- Closes the open underside of a small instrument against mice and bedding. Slides in from the right by hand, and out again for service.
- Datum: middle of the body's front face at bench level; x right, y to the rear, z up.
- Two rails, x −50.2 to 54.5, stand on the bench. Their inner faces are at y 4 and 64 up to z 0.75, then undercut at 45° to y 2.5 and 65.5 at z 2.25. Below z 0.9 the rear rail ends at x 46.
- Body underside: z 3.5. Its right end is at x 57, with a lower corner of radius 6 mm.
- The left wall has a slot to be closed from below: y 20.8 to 36.6, out to x −60.
- Between y 14 and 40.1 the opening in the underside reaches left to x −54.5. A door rail begins there: x −54.5 to −60, from y 14 to beyond the rear, hanging down to z 1.6. The slot cuts through it.
- A recess in the underside, centred at x −8, y 52, is 5 mm along x, 13.6 mm along y and 1.5 mm deep.
- Carries no load but handling; wiped with ethanol.
- Yearly need: 300.

There are only 3.5 mm between bench and body. The plate takes 2.3 of them, from z 0.9 to 3.2, so it clears the body by 0.3 mm and does not drag on the bench. Its long edges slope at 45° to run in the undercut rails, which hold it up without screws.

PA12 powder printing allows a spring in the same piece. Built flat, its layers run along the tongue. The tongue is 12 mm wide and 21 mm long to a ridge 1.5 mm high, which drops into the recess. Riding under the body bends it 1.2 mm: 1.5 × 2.3 × 1.2 / 21² = 0.9% strain. It has only 0.9 mm below it, so the instrument is lifted off the bench for this.

At the right, an end wall 5 mm high hugs the body's rounded corner and acts as the stop. At the left, a tab reaches x −59.8 and closes the slot. The leading corners taper 7 x 4 mm and the leading edges are ramped, since the user cannot see them enter. A small foot stands under the right rear corner.

The part in FreeCAD (millimetres):

```python
"""Base. Origin: the brief's datum."""

import math

import FreeCAD as App
import Part
from FreeCAD import Vector

WIDTH = 114
DEPTH = 68
CORNER = 6
BOTTOM = 3.5
SIDE = WIDTH / 2
WALL = 2.5
INSIDE = SIDE - WALL
PLAY = 0.3  # between printed faces that slide
LEAD_IN = 0.4
RAIL_SETBACK, RAIL_W, RAIL_X, DOVETAIL = 1, 3, (-50.2, 54.5), 1.5
BASE_LIFT, BASE_END, BASE_END_TOP, BASE_END_Y, BASE_BEVEL = 0.9, 56.3, 5.9, (3, 6.5), 0.8
FOOT_X, FOOT_Y = (46, 55.5), (60, 63)  # the foot under the base's rear corner
BASE_TAPER, BASE_RAMP = (7, 2.5), (3, 1.1)  # its leading corners in plan, and its leading edges
DOOR_T = 2.5
LOWER_RAIL_Y = (14, 81)
TONGUE_L, TONGUE_TIP, TONGUE_W, TONGUE_SLOT = 21, 3, 12, 0.8  # the sprung tongue, and the slot round it
DETENT_L = 5
DETENT_H = 1.5
DETENT_RAMP = 40
BOARD_Y = 8
BOARD_T = 1.6
BOARD_BACK = BOARD_Y + BOARD_T
BOARD_TRAVEL = 11.6
JACK_BODY = (13.3, 14.6, 15)
JACK_WAY = (BOARD_BACK + BOARD_TRAVEL - LEAD_IN, BOARD_BACK + BOARD_TRAVEL + JACK_BODY[2] + LEAD_IN)
DOOR_X = -SIDE - PLAY
BASE_DETENT = (-8, 52)


def block(x, y, z):
    """A box between two values on each axis."""
    return Part.makeBox(abs(x[1] - x[0]), abs(y[1] - y[0]), abs(z[1] - z[0]), Vector(min(x), min(y), min(z)))


def outline(points):
    """A face within a closed outline."""
    return Part.Face(Part.makePolygon([*points, points[0]]))


def rail_edge(play):
    """The inner face of the front rail in y and z, or with play, the edge of the base."""
    inner = RAIL_SETBACK + RAIL_W + play
    slope = BASE_LIFT - (PLAY - play) / 2
    foot = [] if play else [(inner, 0)]
    return foot + [(inner, slope), (inner - DOVETAIL, slope + DOVETAIL), (inner - DOVETAIL, BOTTOM - play)]


def both_rails(edge):
    return edge + [(DEPTH - y, z) for y, z in reversed(edge)]


def tongue(plate, origin, thickness):
    """A sprung tongue with a ramped detent. The origin lies at the detent, on the plate's face; the free end is toward +x."""
    half = TONGUE_W / 2
    slot = block((-TONGUE_L, TONGUE_TIP + TONGUE_SLOT), (-half - TONGUE_SLOT, half + TONGUE_SLOT), (-thickness, 0))
    slot = slot.cut(block((-TONGUE_L, TONGUE_TIP), (-half, half), (-thickness, 0)))
    foot = DETENT_L / 2
    top = foot - DETENT_H / math.tan(math.radians(DETENT_RAMP))
    profile = [(-foot, 0), (foot, 0), (top, DETENT_H), (-top, DETENT_H)]
    ramp = outline([Vector(x, -half, z) for x, z in profile]).extrude(Vector(0, TONGUE_W, 0))
    return plate.cut(slot.translated(origin)).fuse(ramp.translated(origin)).removeSplitter()


face = BOTTOM - PLAY
base = outline([Vector(RAIL_X[0], y, z) for y, z in both_rails(rail_edge(PLAY))]).extrude(Vector(RAIL_X[1] - RAIL_X[0], 0, 0))

# End wall, which hugs the body's corner
near, far = BASE_END_Y
plan = [(RAIL_X[1], near), (RAIL_X[1] + BASE_BEVEL, near), (BASE_END, far), (BASE_END, DEPTH - near), (RAIL_X[1], DEPTH - near)]
end_wall = outline([Vector(x, y, BASE_LIFT) for x, y in plan]).extrude(Vector(0, 0, BASE_END_TOP - BASE_LIFT))
bevel = [
    e for e in end_wall.Edges
    if abs(e.CenterOfMass.x - BASE_END) < 1e-4 and abs(e.CenterOfMass.z - BASE_LIFT) < 1e-4
]
end_wall = end_wall.makeChamfer(BASE_BEVEL, bevel)
end_wall = end_wall.cut(Part.makeCylinder(CORNER + PLAY, DEPTH, Vector(SIDE - CORNER, 0, BOTTOM + CORNER), Vector(0, 1, 0)))
foot = block(FOOT_X, FOOT_Y, (0, BASE_LIFT))

# Left end, with the tab that closes the slot in the left wall
left, rear, (run, rise) = -INSIDE + PLAY, DEPTH - RAIL_SETBACK - RAIL_W - PLAY, BASE_TAPER
left_end = block((left, RAIL_X[0]), (LOWER_RAIL_Y[0], rear - rise), (BASE_LIFT, face))
tab = block((DOOR_X - DOOR_T, RAIL_X[0]), (JACK_WAY[0] + PLAY, JACK_WAY[1] - PLAY), (BASE_LIFT, face))
base = base.multiFuse([end_wall, foot, left_end, tab]).removeSplitter()

# Lead-ins: both corners taper into the rails, and the leading edges are ramped
edge = RAIL_SETBACK + RAIL_W - DOVETAIL + PLAY
for y, inward in ((edge, 1), (DEPTH - edge, -1)):
    corner = [Vector(RAIL_X[0], y, 0), Vector(RAIL_X[0] + run, y, 0), Vector(RAIL_X[0], y + inward * (rise + DOVETAIL), 0)]
    base = base.cut(outline(corner).extrude(Vector(0, 0, face)))
for x, (start, end) in ((DOOR_X - DOOR_T, JACK_WAY), (left, (JACK_WAY[1] - PLAY, DEPTH)), (left, (0, JACK_WAY[0] + PLAY))):
    ramp = [Vector(x, start, face), Vector(x + BASE_RAMP[0], start, face), Vector(x, start, face - BASE_RAMP[1])]
    base = base.cut(outline(ramp).extrude(Vector(0, end - start, 0)))
base = tongue(base, Vector(*BASE_DETENT, face), face)

result = base
Part.show(result)
```
